A crank at a robot's shoulder moves its forearm through a rod with an eye at each end.

- Pin centres: 945 mm apart, axes parallel.
- Each eye holds two tapered roller bearings, 68 mm outside and 19 mm wide, pushed in from both sides. A 6 mm lip seal of the same outside diameter closes each side, 1 mm clear of its bearing.
- Each eye works in a fork with a 60 mm gap. The fork's floor allows 65 mm from the pin's centre.
- The rod swings from 25° to 155° against crank and forearm.
- Load: 64 kN, pull or push, at the drive's peak.
- It rides on the arm, so weight counts. Dust and splashing water.
- Quantity: 300 a year.

A rod that is pushed as hard as it is pulled is sized by buckling as much as by stress. I cast it in ductile iron, in sand: the eyes come with the bar, and there are no welds to tire.

The bar is 58 × 46 mm with a flute 26 mm wide and 12 mm deep down each side. That leaves about 2,000 mm², so 64 kN gives 32 MPa. In its weaker direction the section has 2.8 × 10⁵ mm⁴, and π² × 169,000 × 2.8 × 10⁵ / 945² is about 520 kN, eight times the load. The flutes save nearly a quarter of the bar's weight and cost about 40% of its stiffness in that direction, which this margin can spare.

Each eye is 106 mm across, 19 mm of iron round the bearings, and blends into the bar with 60 mm radii. Its faces stand out to 56 mm, 2 mm clear of the fork on each side. A cored hole between the seats leaves a shoulder for each outer ring. Two small holes in the web hold the casting down on the mill.

CAD program (FreeCAD, mm):

```python
"""Drive rod."""

import math
import FreeCAD as App
import Part
from FreeCAD import Vector

BOTH = (1, -1)
LOWER_ARM = 945
DRAFT = 1.5
POCKET_DRAFT = 8
LEAD_IN = 1
HOUSING_FIT = 0.03
SEAL_GAP = 1

# bearing 32008 and its seal
PIVOT_OUTER, PIVOT_WIDE, PIVOT_SEAL, PIVOT_HALF = 68, 19, 6, 28

WIDE, HALF, EYE, BLEND = 58, 23, 106, 60
FLUTE_WIDE, FLUTE_DEEP = 26, 12
TOOLING_FAR, TOOLING_D = 90, 8.5
EYES = (0, LOWER_ARM)


def narrowing(length, draft):
    return length * math.tan(math.radians(draft))


def outline(y, runs):
    """A wire at height y through lines (two points) and arcs (three points), all (x, z)."""
    edges = []
    for run in runs:
        points = [Vector(x, y, z) for x, z in run]
        curve = Part.Arc(*points) if len(points) == 3 else Part.LineSegment(*points)
        edges.append(curve.toShape())
    return Part.Wire(edges)


def bar_outline(y, inset=0):
    """A strip of even width with a round eye blended in at each end."""
    eye, half, blend = EYE / 2 - inset, WIDE / 2 - inset, BLEND + inset
    cz = half + blend
    cx = math.sqrt((eye + blend) ** 2 - cz ** 2)
    ex, ez = cx * eye / (eye + blend), cz * eye / (eye + blend)
    turn = math.atan2(cx, cz) / 2
    mx, mz = cx - blend * math.sin(turn), cz - blend * math.cos(turn)
    end = LOWER_ARM
    return outline(y, [
        [(cx, half), (end - cx, half)],
        [(end - cx, half), (end - mx, mz), (end - ex, ez)],
        [(end - ex, ez), (end + eye, 0), (end - ex, -ez)],
        [(end - ex, -ez), (end - mx, -mz), (end - cx, -half)],
        [(end - cx, -half), (cx, -half)],
        [(cx, -half), (mx, -mz), (ex, -ez)],
        [(ex, -ez), (-eye, 0), (ex, ez)],
        [(ex, ez), (mx, mz), (cx, half)],
    ])


def flute_outline(y, inset=0):
    """A strip between the eyes with four rounded corners."""
    x0 = EYE / 2 + 14 + inset
    x1 = LOWER_ARM - x0
    z = FLUTE_WIDE / 2 - inset
    r = FLUTE_WIDE / 2 - 1 - inset
    k = r * (1 - math.sqrt(0.5))
    return outline(y, [
        [(x0 + r, z), (x1 - r, z)],
        [(x1 - r, z), (x1 - k, z - k), (x1, z - r)],
        [(x1, z - r), (x1, r - z)],
        [(x1, r - z), (x1 - k, k - z), (x1 - r, -z)],
        [(x1 - r, -z), (x0 + r, -z)],
        [(x0 + r, -z), (x0 + k, k - z), (x0, r - z)],
        [(x0, r - z), (x0, z - r)],
        [(x0, z - r), (x0 + k, z - k), (x0 + r, z)],
    ])


def slab(profile, y0, y1, draft=DRAFT, edge=0):
    """A side view (x, z) raised from y0 to y1, drafted toward y1, with its far edge rounded."""
    far = profile(y1, narrowing(abs(y1 - y0), draft))
    solid = Part.makeLoft([profile(y0), far], True, True)
    if edge:
        rim = [e for e in solid.Edges if abs(e.CenterOfMass.y - y1) < 1e-4]
        solid = solid.makeFillet(edge, rim)
    return solid


def drafted_disc(d, x, y, draft=DRAFT):
    """A round boss or core from the parting at y = 0."""
    return Part.makeCone(d / 2, d / 2 - narrowing(abs(y), draft), abs(y), Vector(x, 0, 0), Vector(0, y, 0))


def eye_seat(x, s):
    """A bearing seat with its lead-in."""
    r = (PIVOT_OUTER - HOUSING_FIT) / 2
    depth = PIVOT_WIDE + PIVOT_SEAL + SEAL_GAP
    way = Vector(0, s, 0)
    seat = Part.makeCylinder(r, depth, Vector(x, s * (PIVOT_HALF - depth), 0), way)
    mouth = Part.makeCone(r, r + LEAD_IN, LEAD_IN, Vector(x, s * (PIVOT_HALF - LEAD_IN), 0), way)
    return [seat, mouth]


# A fluted bar with an eye at each end
bar = slab(bar_outline, 0, HALF, edge=5)
flute = slab(flute_outline, HALF, HALF - FLUTE_DEEP, POCKET_DRAFT, 4)
middle, across = Vector(0, 0, 0), Vector(0, 1, 0)

part = bar.fuse([bar.mirror(middle, across)] + [drafted_disc(EYE - 12, x, s * PIVOT_HALF) for x in EYES for s in BOTH])
part = part.removeSplitter()
part = part.cut([flute, flute.mirror(middle, across)])

# The cored hole between two bearing seats
for x in EYES:
    for s in BOTH:
        part = part.cut(drafted_disc(PIVOT_OUTER - 7, x, s * (PIVOT_HALF + 25), 1.2))

for x in EYES:
    for s in BOTH:
        for form in eye_seat(x, s):
            part = part.cut(form)

# tooling holes through the web
for x in (TOOLING_FAR, LOWER_ARM - TOOLING_FAR):
    part = part.cut(Part.makeCylinder(TOOLING_D / 2, 2 * HALF, Vector(x, -HALF, 0), across))

result = part.removeSplitter()
Part.show(result)
```
